Each finger of a robot's hand has two joints. This is the link between them, for index, middle and ring finger and thumb: 80 a year.

- The two joint axes are parallel and 56 mm apart.
- At the palm end, the knuckle is a fork with a 9 mm gap and a 3 mm pin held tight in its cheeks.
- At the far end, the next link has a tongue 8.4 mm thick, rounded at 6.5 mm radius, with a 3.5 mm hole. Its shoulder is 12 mm beyond the axis. The pin there is a spring pin, 3 × 16 mm, set midway across the finger.
- Both joints bend 0 to 80° towards the palm and must stop when straight.
- A 0.7 mm line runs 8 mm from the axes on the palm side and pulls up to 87 N. A 1.5 mm elastic cord runs 8 mm from them on the back.
- Fingers lie side by side at 20 mm spacing.
- Visitors touch it, so edges are rounded.

The neighbours ask for a tongue at one end and a fork at the other, with two cord ways between. Printed in PA12, that is one piece, and the volume doesn't call for anything faster.

The section is 22 × 18 mm with 6 mm corners, which leaves 2 mm between fingers. The tongue is 8.4 mm thick, 0.3 mm clear on each side of the fork, and turns on the pin in a 3.5 mm hole. The fork's cheeks are 4.5 mm each and grip their own pin in 3 mm holes. The pin is 16 mm long and so sits in 3.5 mm of each cheek. A full 87 N on it presses the cheeks by 87 / (3 × 7) = 4.1 MPa.

On the back, the cheeks run down as heels to within 0.1 mm of the next link's shoulder. They stop the finger when it is straight, so the elastic cord can't bend it backwards.

The middle is hollow with 1.6 mm walls, and a 7 mm hole lets the powder out. Line and cord pass through holes in the end walls; the line's are flared so that it doesn't chafe.

Round long corners alone would leave the shoulder's rim, the cheeks' ends and the edges along the fork's gap sharp, where visitors can touch them. So the rim and the gap's edges have a radius of 0.5 mm, and the cheeks' ends 1 mm. Towards the palm the heels run into a round of 14 mm radius, without a step that would break the rounded edge. As the finger bends, this round stays clear of the next link's shoulder, by over 0.5 mm from 20° on.

CAD program (CadQuery, mm):

```python
"""Finger bone."""

import cadquery as cq

HAND_WALL = 1.6
SMALL_PIN = 3
FINGER_T, FINGER_W, FINGER_R, FORK_GAP, JOINT_GAP = 22, 18, 6, 9, 12
BONE = 56
LINE_X = 8
LINE_HOLE = 2
LINE_MOUTH = 3.6
CORD_HOLE = 2.2
TONGUE_R = 6.5
BONE_HOLE = 3
EDGE_R, END_R, END_ROUND = 0.5, 1, 14  # edges that visitors touch, the rim of the cheeks' ends, and the ends' round toward the palm
UP, DOWN = (0, 0, 1), (0, 0, -1)


def slab(width, depth, radius, z, thickness):
    """A rounded rectangle at the height z, extruded upward."""
    return (
        cq.Workplane("XY", origin=(0, 0, z))
        .box(width, depth, thickness, centered=(True, True, False))
        .edges("|Z")
        .fillet(radius)
    )


def cross_pin(d, z):
    """A pin along y, through the whole width of the finger."""
    return cq.Workplane("XZ", origin=(0, FINGER_W, z)).circle(d / 2).extrude(2 * FINGER_W)


def finger_fork(top):
    """The forked end of a bone or knuckle, about the y axis. The heels of its cheeks stop the finger when it is straight."""
    half, heel, side = FORK_GAP / 2, JOINT_GAP - 0.1, 4 * FINGER_T
    fork = slab(FINGER_T, FINGER_W, FINGER_R, -FINGER_T, top + FINGER_T)
    fork = fork.faces(">Z").edges().fillet(EDGE_R)  # the shoulder's rim

    # leaves flat heels on the back, which run smoothly into a round toward the palm
    ends = (
        cq.Workplane("XY")
        .box(side, 2 * FINGER_T, side)
        .edges("|Y")
        .fillet(END_ROUND)
        .translate((END_ROUND - 2 - side / 2, 0, side / 2 - heel))
    )
    fork = fork.intersect(ends)
    fork = (
        fork.edges()
        .filter(lambda e: e.Center().z < 0 and abs(e.Center().x) + abs(e.Center().y) > 3)
        .fillet(END_R)  # all but the seam of heel and round
    )

    gap = (
        cq.Workplane("XY")
        .box(2 * FINGER_T, FORK_GAP, 4 * JOINT_GAP)
        .edges("|X")
        .fillet(EDGE_R)
        .translate((0, 0, -JOINT_GAP))
    )
    fork = fork.cut(gap)
    fork = (
        fork.edges()
        .filter(
            lambda e: abs(e.Center().y) < half + 0.01
            and e.Center().z < JOINT_GAP + 0.01
            and (e.Center().z < 0 or abs(e.Center().x) > 9)
        )
        .fillet(EDGE_R)  # the gap's edges, but not the corners of its floor
    )
    return fork.cut(cross_pin(SMALL_PIN, 0))


def finger_tongue():
    """The tongue that runs in a fork; the return cord rolls on its round."""
    half = FORK_GAP / 2 - 0.3
    return (
        cq.Workplane("XZ", origin=(0, half, 0))
        .moveTo(-TONGUE_R, -JOINT_GAP)
        .lineTo(-TONGUE_R, 0)
        .threePointArc((0, TONGUE_R), (TONGUE_R, 0))
        .lineTo(TONGUE_R, -JOINT_GAP)
        .close()
        .extrude(2 * half)
        .cut(cross_pin(SMALL_PIN + 0.5, 0))
    )


def line_holes(bone, top, bottom):
    """The tendon's way on the palm's side, flared at both ends, and the return cord's on the back."""
    for z, outward in ((top, UP), (bottom, DOWN)):
        mouth = cq.Workplane(cq.Plane(origin=(LINE_X, 0, z), xDir=(1, 0, 0), normal=outward))
        bone = bone.copyWorkplane(mouth).cskHole(LINE_HOLE, LINE_MOUTH, 90, depth=(top - bottom) / 2)
    cord = cq.Workplane("XY", origin=(-LINE_X, 0, bottom)).circle(CORD_HOLE / 2).extrude(top - bottom)
    return bone.cut(cord)


def make_finger_bone(length):
    bone = finger_fork(length - JOINT_GAP).translate((0, 0, -length)).union(finger_tongue())
    bone = bone.cut(
        slab(
            FINGER_T - 2 * HAND_WALL,
            FINGER_W - 2 * HAND_WALL,
            FINGER_R - HAND_WALL,
            JOINT_GAP + 2 - length,
            length - 2 * JOINT_GAP - 4.5,
        )
    )
    bone = line_holes(bone, -JOINT_GAP, JOINT_GAP - length)
    bone = bone.cut(cross_pin(BONE_HOLE, -length / 2))
    powder = cq.Workplane("XY", origin=(0, 0, JOINT_GAP - length)).circle(7 / 2).extrude(3)
    return bone.cut(powder)  # lets the powder out


result = make_finger_bone(BONE)
```
